A reel of stretch film turns between two cones on a fixed upright spindle, and this part keeps the upper cone down. Operators take it off by hand at every reel change, often in gloves and without tools. The upper cone's ball bearing has a 20 mm bore and an inner ring about 27 mm across, whose top face stands 1 mm above the turning cone. From that face upward the spindle is 18 mm thick and 68 mm long. No weight rests on the part. Any mark it leaves on the spindle must not stop the bearing from sliding off. Dry indoor use, 300 pieces a year.

The collar stands still while the cone turns 1 mm below the bearing's face. It may therefore touch the inner ring only. A 26 mm nose, 2 mm high, does that and holds the wider body 3 mm clear of the cone.

An M6 thumb screw in the side clamps it, so no tool is needed. The screw will bruise the spindle in time. It bites on the 18 mm length, where a burr stays below the bearing's 20 mm bore and does no harm.

The collar is 36 mm across and 26 mm high, enough to grip with a glove. With an 18.25 mm bore this leaves nearly 9 mm of wall, one and a half diameters of thread for a screw that is used daily.

I turn it from free-cutting steel bar, cross-drill and tap it, and plate it with zinc. Aluminium would be lighter, but its thread would wear sooner.

CAD program (build123d, mm):

```python
"""Reel collar."""

from build123d import *

SPINDLE_TIP = (18, 541, 544)  # thinner above the upper bearing, where the thumb screw bites; the taper's ends
COLLAR = (36, 26)


def bores(d, depth, places):
    """Round holes in the open part, each from its place along that place's -z."""
    with Locations(*places):
        Cylinder(d / 2, depth, align=(Align.CENTER, Align.CENTER, Align.MAX), mode=Mode.SUBTRACT)


def aim(x, y, z, way=(0, 0, 1)):
    """A place whose z axis points that way."""
    return Plane((x, y, z), x_dir=(0, 1, 0) if abs(way[0]) > 0.9 else Vector(1, 0, 0) - Vector(way) * way[0], z_dir=way).location


def turned(outside, inside=None):
    """A round piece about z from its outside and its bore, both as (diameter, z) rising."""
    inside = inside or [(0, outside[0][1]), (0, outside[-1][1])]
    with BuildPart() as piece:
        with BuildSketch(Plane.XZ):
            Polygon(*[(d / 2, z) for d, z in [*outside, *inside[::-1]]], align=None)
        revolve(axis=Axis.Z)
    return piece.part


def stepped(*steps, lead=0.5):
    """An outside from (diameter, from, to) steps, with a lead-in chamfer at both ends."""
    line = [p for d, a, b in steps for p in ((d, a), (d, b))]
    (d0, z0), (d1, z1) = line[0], line[-1]
    return [(d0 - 2 * lead, z0), (d0, z0 + lead), *line[1:-1], (d1, z1 - lead), (d1 - 2 * lead, z1)]


COLLAR_LINE = stepped((26, 0, 2), (COLLAR[0], 2, COLLAR[1]))
COLLAR_BORE, COLLAR_SCREW_Z = SPINDLE_TIP[0] + 0.25, COLLAR[1] / 2 + 1

with BuildPart() as collar:
    add(turned(COLLAR_LINE, [(COLLAR_BORE, 0), (COLLAR_BORE, COLLAR[1])]))
    bores(6, COLLAR[0] / 2, [aim(COLLAR[0] / 2, 0, COLLAR_SCREW_Z, (1, 0, 0))])

result = collar.part
```
